Behind this panel are the breakers of a telecom power shelf. An installer swings it down to reach them, then closes it again. Datum: x middle, y back from the front face, z up from the underside; mm.
- Side walls: inner faces x ±216.8. M5 pivot screws pass through them at y 10, z 62.5, with a 1 mm nylon washer between wall and panel.
- It opens 90 degrees and must stop there against 7.1 mm posts, which stand in the walls at y 19.5, z 73 and reach in to x ±212.
- Closed, it meets a strip whose front face is at y 12, with M4 threads at x ±206, z 165. Captive screws have sleeves that press into 6.4 mm holes.
- The deck below has its top at z 45.5; the shelf's top is z 175.
- It needs an M4 earth stud near x 177 and a dark, hard-wearing finish.
- 3,000 a year.

A shallow tray in 1.2 steel does the job: flanges on all four sides keep a 432 mm panel flat. I laser-cut it, fold it and powder-coat it, with the screw seats and earth point masked.

The pivots need side flanges, whose outer faces are at x ±215.8, against the washers. Most of each flange stops at y 11.7, just short of the strip. Near the pivot it runs back to y 17. That tail swings up as the panel opens and meets the post at 90 degrees, so the stop needs no extra part.

The bottom edge is at z 48.5. In the swing its rounded corner passes about 0.7 above the deck, so the panel can't reach lower without moving the pivot.

Top and bottom flanges end 3 short of the sides, which leaves the corners open for folding. The pivot holes are 5.3. The earth stud presses into a 4 mm hole in the bottom flange, out of sight.

CAD program (CadQuery, mm):

```python
"""Front panel."""

import cadquery as cq

SIDES = (-1, 1)


def both(half, about=0):
    return about - half, about + half


T = 1.2
BEND = 2 * T
WALL = 218
TOP = 175
INNER = WALL - T
RIM_Y = 28
PIVOT_WASHER_T = 1  # the panel turns between nylon washers, which lock nuts draw snug
DOOR_X, DOOR_Z, DOOR_D = INNER - PIVOT_WASHER_T, 48.5, 12
PIVOT_Y, PIVOT_Z, PIVOT_D = 10, 62.5, 5
DOOR_TAIL = 7
THUMB_X, THUMB_Z, SLEEVE_D = 206, 165, 6.4
EARTH_X = 177


def block(xs, ys, zs):
    size = [max(v) - min(v) for v in (xs, ys, zs)]
    return cq.Workplane("XY", origin=(min(xs), min(ys), min(zs))).box(*size, centered=False)


# front with the top and bottom flanges
xs = both(DOOR_X - BEND - 0.6)
flanges = (
    block(xs, (0, DOOR_D + 2), (DOOR_Z, TOP))
    .edges("|X and <Y").fillet(BEND)
    .cut(block(xs, (T, RIM_Y), (DOOR_Z + T, TOP - T)).edges("|X and <Y").fillet(T))
)

# front with the side flanges
zs = (DOOR_Z + 3, TOP - 3)
cheeks = (
    block(both(DOOR_X), (0, PIVOT_Y + DOOR_TAIL), zs)
    .edges("|Z and <Y").fillet(BEND)
    .cut(block(both(DOOR_X - T), (T, RIM_Y), zs).edges("|Z and <Y").fillet(T))
)

# the flanges are shallower above the pivots
panel = flanges.union(cheeks).cut(
    block(both(WALL), (DOOR_D - 0.3, RIM_Y), (PIVOT_Z + 6, TOP))
)

pivots = (
    cq.Workplane("YZ")
    .center(PIVOT_Y, PIVOT_Z)
    .circle((PIVOT_D + 0.3) / 2)
    .extrude(WALL, both=True)
)
thumbs = (
    cq.Workplane("XZ")
    .pushPoints([(s * THUMB_X, THUMB_Z) for s in SIDES])
    .circle(SLEEVE_D / 2)
    .extrude(7, both=True)
)
door_bond = (
    cq.Workplane("XY", origin=(EARTH_X, 7.5, DOOR_Z + T))
    .circle(4 / 2)
    .extrude(7, both=True)
)

result = panel.cut(pivots).cut(thumbs).cut(door_bond)
```
